This housing carries a pedal actuator's output shaft; its front shows and gets hosed. Datum, mm: front face 0, inwards positive.

- Shaft: 22 across at the front, for a 22 x 30 x 7 lip seal. Bearings 25 x 37 x 7 at 11 to 18 and 29 to 36, inner rings fixed on the shaft. A circlip, 33 across, lies just ahead of the front bearing. A ring magnet, 35 across, turns with the shaft at 21 to 26; the sensor board's chip reads it through the housing, which must not be magnetic.
- Cover: a 52.6 bore, 11.5 deep, round the front, to be sealed at 8.2 by a 48 x 3 O-ring.
- Bracket: 62 bore, 3.1 deep, seat at 36.1. M4 screws from behind on a 54 circle, 20 degrees either side of top and bottom; 4 mm dowel at its bottom.
- Sensor board: 15 x 35, level, 22 above the axis, centred at 20.5; two M2.5 screws 28 apart; a chip 1.1 high beneath. Its 3 mm cable leaves rearwards.

Load: 250 N, any way, 11.5 ahead of the face and 123.5 off the axis. 200 a year.

Nearly everything here is round about one axis, so it is turned from 6061-T6 bar, then milled and drilled. Painting masks the fits.

Both bearings share one straight 37.01 mm bore, cut in the same chucking as the 61.98 mm pilot. The 250 N gives 611 N at the front bearing, or 1.7 kN at each if it pushes along the axis. The outer rings slide in and have 0.1 mm of float, so heat can't jam them. A 34 mm step ahead of them touches only the outer ring and clears the circlip.

The O-ring groove, 48 mm across and 4.15 mm wide, gives 23% squeeze in the cover. The seal's seat is 7.5 mm deep.

A flat is milled 22 mm above the axis, with a relief 1.4 mm deep for the chip. That leaves 2.1 mm over the bearing bore, in aluminium, which lets the magnet's field through. The flange is 7.6 mm thick, and its M4 threads run out into a groove. A 6 mm channel through it takes the cable.

The model, in build123d:

```python
"""Bearing housing. z runs inwards along the shaft's axis, and y points up. The front face, the brief's 0, lies at z = 64."""

import math
from build123d import *

PITCH = {2.5: 0.45, 3: 0.5, 4: 0.7, 5: 0.8}
LEAD = 0.4  # lead-in of bores, spigots and shaft ends
FIT_PLAY, PRESS = 0.02, 0.02  # of pilots and sliding pins; holes for pressed pins are reamed under size
POINT = math.tan(math.radians(31))  # height of a drill's point over its radius
DOWEL_D = 4
POD_X0 = 68
BOSS_X = 64
CORD_X = 4.2
BEARING_W = 7
BEARING_XS, BEARING_SEAT = (75, 93), 37.01  # H7: the outer rings slide in
SHOULDER_X, END_FLOAT = BEARING_XS[1] + BEARING_W, 0.1
HOUSING_X0, HOUSING_X1, HOUSING_D, BODY_D = BOSS_X, SHOULDER_X + END_FLOAT, 52, 56
HOUSING_FLANGE_X, HOUSING_FLANGE_D, HOUSING_PCD, HOUSING_SCREW_ANGLE = 92.5, 62, 54, 70
RUN_OUT_D, RUN_OUT_W = 48, 4.15  # the flange's threads run out in this groove
SEAL_OD = 30
SEAL_DEEP = 7.5
THROAT_D = 26.5
ABUTMENT_D, CLIP_ROOM_X = 34, 73  # the shoulder touches only the front bearing's outer ring
ORING_BORE = 48
ORING_X = POD_X0 + CORD_X
ORING_GROOVE_W = 4.15
FLAT_X0, FLAT_Z, RELIEF_W, RELIEF_DEEP, RELIEF_R = 76.5, 22, 20, 1.4, 3.5  # seat of the sensor board, whose chip hangs in the relief
SENSOR_X = (FLAT_X0 + HOUSING_FLANGE_X) / 2
SENSOR_PITCH = 28
SENSOR_TAP_DEEP, SENSOR_DRILL_DEEP = 4.7, 5.5
CHANNEL_W, CHANNEL_FLOOR = 6, 23.4  # the sensor board's cable lies in it, through the flange and on through the bracket


def polar(r, degrees):
    return r * math.cos(math.radians(degrees)), r * math.sin(math.radians(degrees))


def turned(outline):
    """A solid of revolution about z, from (diameter, z) round its half section."""
    with BuildPart(mode=Mode.PRIVATE) as solid:
        with BuildSketch(Plane.XZ):
            with BuildLine():
                Polyline(*[(d / 2, z) for d, z in outline], close=True)
            make_face()
        revolve(axis=Axis.Z)
    return solid.part


def blind_hole(d, deep, drill, drill_deep):
    """A tapped or reamed hole down from z = 0, with its drill's further depth and point."""
    return turned([(0, 0), (d, 0), (d, -deep), (drill, -deep), (drill, -drill_deep), (0, -drill_deep - drill / 2 * POINT)])


HOUSING_SCREWS = [polar(HOUSING_PCD / 2, angle + side * HOUSING_SCREW_ANGLE) for angle in (0, 180) for side in (-1, 1)]
HOUSING_DOWEL = (0, -HOUSING_PCD / 2)

flange, groove0, groove1 = HOUSING_FLANGE_D - FIT_PLAY, ORING_X - ORING_GROOVE_W / 2, ORING_X + ORING_GROOVE_W / 2
seal_x, run_out = HOUSING_X0 + SEAL_DEEP, HOUSING_FLANGE_X - RUN_OUT_W
with BuildPart() as housing:
    add(turned([(SEAL_OD + LEAD, HOUSING_X0), (HOUSING_D - 2 * LEAD, HOUSING_X0), (HOUSING_D, HOUSING_X0 + LEAD),
                (HOUSING_D, groove0), (ORING_BORE, groove0), (ORING_BORE, groove1), (HOUSING_D, groove1),
                (HOUSING_D, FLAT_X0), (BODY_D, FLAT_X0), (BODY_D, run_out), (RUN_OUT_D, run_out), (RUN_OUT_D, HOUSING_FLANGE_X),
                (flange, HOUSING_FLANGE_X), (flange, HOUSING_X1 - LEAD), (flange - 2 * LEAD, HOUSING_X1),
                (BEARING_SEAT + 2 * LEAD, HOUSING_X1), (BEARING_SEAT, HOUSING_X1 - LEAD), (BEARING_SEAT, BEARING_XS[0]),
                (ABUTMENT_D, BEARING_XS[0]), (ABUTMENT_D, CLIP_ROOM_X), (THROAT_D, CLIP_ROOM_X), (THROAT_D, seal_x), (SEAL_OD, seal_x), (SEAL_OD, HOUSING_X0 + 1.5 * LEAD)]))
    with Locations((0, FLAT_Z, FLAT_X0)):
        Box(BODY_D, BODY_D, HOUSING_FLANGE_X - FLAT_X0, align=(Align.CENTER, Align.MIN, Align.MIN), mode=Mode.SUBTRACT)
    with BuildSketch(Plane.ZX.offset(FLAT_Z)):
        with Locations((SENSOR_X, 0)):
            RectangleRounded(HOUSING_FLANGE_X - FLAT_X0, RELIEF_W, RELIEF_R)
    extrude(amount=-RELIEF_DEEP, mode=Mode.SUBTRACT)
    with Locations((0, CHANNEL_FLOOR, HOUSING_FLANGE_X)):
        Box(CHANNEL_W, BODY_D, HOUSING_X1 - HOUSING_FLANGE_X, align=(Align.CENTER, Align.MIN, Align.MIN), mode=Mode.SUBTRACT)
    with Locations(*[Location((side * SENSOR_PITCH / 2, FLAT_Z, SENSOR_X), (-90, 0, 0)) for side in (-1, 1)]):
        add(blind_hole(2.5, SENSOR_TAP_DEEP, 2.5 - PITCH[2.5], SENSOR_DRILL_DEEP), mode=Mode.SUBTRACT)
    with Locations(*[(x, y, HOUSING_X1) for x, y in HOUSING_SCREWS]):
        Hole(4 / 2, HOUSING_X1 - HOUSING_FLANGE_X)
    with Locations((*HOUSING_DOWEL, HOUSING_X1)):
        Hole((DOWEL_D - PRESS) / 2, HOUSING_X1 - HOUSING_FLANGE_X)

result = housing.part
```
